Design the hub that joins a combat robot's wheel to its drive sprocket and turns on a fixed 30 mm axle. Measured outward along the axle from the hub's inner end, the 5 mm sprocket occupies 10 to 15 mm and the 6 mm wheel disc 70 to 76 mm. Both have a 66 mm bore and six 6.6 mm holes on a 39.5 mm radius. The hub ends at 85 mm, where the axle's end washer sits. It runs on two sealed 6006 bearings, 30 x 55 x 13, one flush with each end, with a 36 mm spacer tube between them. The chain drives it with 55 N m when the tyre slips and 169 N m if the wheel jams. A landing puts 4.9 kN on the wheel disc. We need two a year.

Wheel disc and sprocket want the same bore and bolt circle, so the hub is the same at both ends. It is turned from 6061-T6 in two chuckings, the second in soft jaws on the finished flange.

Each end has a 66 mm spigot, 15 mm long, which centres its plate, and a 92 mm flange 12 mm thick behind it. Six M6 threads run through both flanges in line, leaving 3.5 mm of metal outside each hole. At tyre slip each screw carries 55 / 0.0395 / 6 = 230 N, and if the wheel jams 169 / 0.0395 / 6 = 710 N. Tightened to 8 kN, each grips its plate with 0.15 x 8000 = 1200 N of friction, so the plates don't slip.

The bearing seats are 13 mm deep and 0.025 mm under size for a press fit, with 5.5 mm of wall round them. The wheel disc's plane falls between the centres of the two bearings, so a landing does not overhang them. Between the flanges the hub is waisted to 56 mm over a 49 mm bore. That leaves a 3.5 mm wall, clears the spacer and forms the shoulders behind the bearings.

The part in build123d (millimetres):

```python
"""Wheel hub. z runs outward along the axle from the hub's middle, so the inner end lies at z = -42.5."""

import math
from build123d import *

SIDES = (-1, 1)  # inner, outer end
LEAD_IN = 0.5
HUB_L, HUB_D, HUB_FLANGE_D, HUB_FLANGE_T, HUB_SPIGOT, HUB_WAIST_D, HUB_BORE = 85, 66, 92, 12, 15, 56, 49
HUB_BOLT_R, HUB_BOLTS = 39.5, 6
WHEEL_BEARING = (30, 55, 13)  # 6006
SLIP = 0.04  # comes off shafts and spigots that are pushed home by hand
SEAT_TIGHT = 0.025
BASE = (Align.CENTER, Align.CENTER, Align.MIN)


def polar(r, degrees):
    return r * math.cos(math.radians(degrees)), r * math.sin(math.radians(degrees))


def ring(r, count, first=0):
    return [polar(r, first + 360 * k / count) for k in range(count)]


def through(points, d):
    with Locations(*points):
        Hole(d / 2)


def step(d, z0, z1, mode=Mode.ADD):
    with Locations((0, 0, min(z0, z1))):
        Cylinder(d / 2, abs(z1 - z0), align=BASE, mode=mode)


def rims(part, *where):
    """The circular edges at these (diameter, z)."""
    return [e for e in part.edges().filter_by(GeomType.CIRCLE) for d, z in where if abs(2 * e.radius - d) < 0.01 and (e.arc_center - Vector(0, 0, z)).length < 0.01]


end, shoulder = HUB_L / 2, HUB_L / 2 - HUB_SPIGOT
with BuildPart() as hub:
    step(HUB_WAIST_D, -shoulder, shoulder)
    for s in SIDES:
        step(HUB_D - SLIP, s * shoulder, s * end)
        step(HUB_FLANGE_D, s * shoulder, s * (shoulder - HUB_FLANGE_T))
        step(WHEEL_BEARING[1] - SEAT_TIGHT, s * end, s * (end - WHEEL_BEARING[2]), Mode.SUBTRACT)
    Hole(HUB_BORE / 2)
    chamfer(rims(hub, *[(d, s * z) for s in SIDES for d, z in ((HUB_D - SLIP, end), (WHEEL_BEARING[1] - SEAT_TIGHT, end), (HUB_FLANGE_D, shoulder))]), LEAD_IN)
    through(ring(HUB_BOLT_R, HUB_BOLTS), 6)

result = hub.part
```
